A drone's flight controller must be held to its deck so that motor vibration, 67 Hz and up, reaches its sensors weakened. Its gyroscopes and accelerometers also have dampers of their own, inside the autopilot module. This piece is the only link between the deck and the flat underside of the controller's case, 114 × 51 mm, and should not show beyond it. Six screws in that underside have to be reached from below, through 6.5 mm holes in the deck, with the controller in place. From the case's centre they lie at x ±16, y ±16, and at x 43, y ±18. The first four hold the autopilot module, a bought Cube; their spacing is an estimate, to be confirmed on its drawing before foam or deck is cut. The craft flies in dry weather up to 40 °C, and 100 are built a year.

Four round pads hold the controller: 3 mm self-adhesive foam, 7 mm across, laser-cut. They are all alike, so the part is one pad, and each craft takes four. They are this small so that they weaken vibration at 67 Hz. A sheet under the whole case, open at the screws, would have about 4,090 mm². Even in a soft foam, with a modulus of 0.1 MPa, its stiffness would be 0.1 × 4,090 / 3 = 136 N/mm. The controller, about 0.1 kg, would then resonate on it near 190 Hz: at 67 Hz some 15% more would come through, and less only above about 260 Hz. The four pads have 154 mm², so 0.1 × 154 / 3 = 5.1 N/mm. On them the controller resonates near 36 Hz, and about 40% comes through at 67 Hz. The foam must therefore have at most 0.1 MPa at that frequency, not only when it is pressed slowly. How much vibration reaches the sensors is to be measured on the first craft.

The pads stand at x ±28, y ±12, not at the case's corners. The controller's radius of gyration along the case is about 28 mm, so pads at x ±46 would let it rock at about 36 × 46 / 28 = 59 Hz, close to the motors' 67 Hz. Here it rocks at about 45 Hz at most. It also sways on the pads, near 20 Hz along the case and near 15 Hz across it, where it tips as well; the first flights must show that the craft's steering doesn't excite that. The pads stay 25 mm inside the case at the ends and 10 mm at the sides, so they are hidden.

So little foam must also hold. In a sideways jolt of 5 g the controller tips and pulls at two pads with about 4 N, or 0.05 MPa. Foam and glue are therefore bought for at least 0.1 MPa in tension at 40 °C. A hand steadies the case while plugs or screws are worked.

The driver needs 6.5 mm at each screw. The pads stand more than 5 mm clear of all six openings, so they need no holes. The laser cuts the foam but not its backing, which carries all four pads to the case at their right places.

The part in CadQuery (millimetres):

```python
"""Controller foam: one pad of four."""

import cadquery as cq

FOAM_T = 3
FOAM_PAD_D = 7  # four pads at 0.1 MPa: 5.1 N/mm together, which weakens 67 Hz
# The pads stand at x +-28, y +-12 from the case's centre: clear of its screws, and close enough together to keep rocking below 67 Hz
foam = cq.Workplane("XY").circle(FOAM_PAD_D / 2).extrude(FOAM_T)

result = foam
```
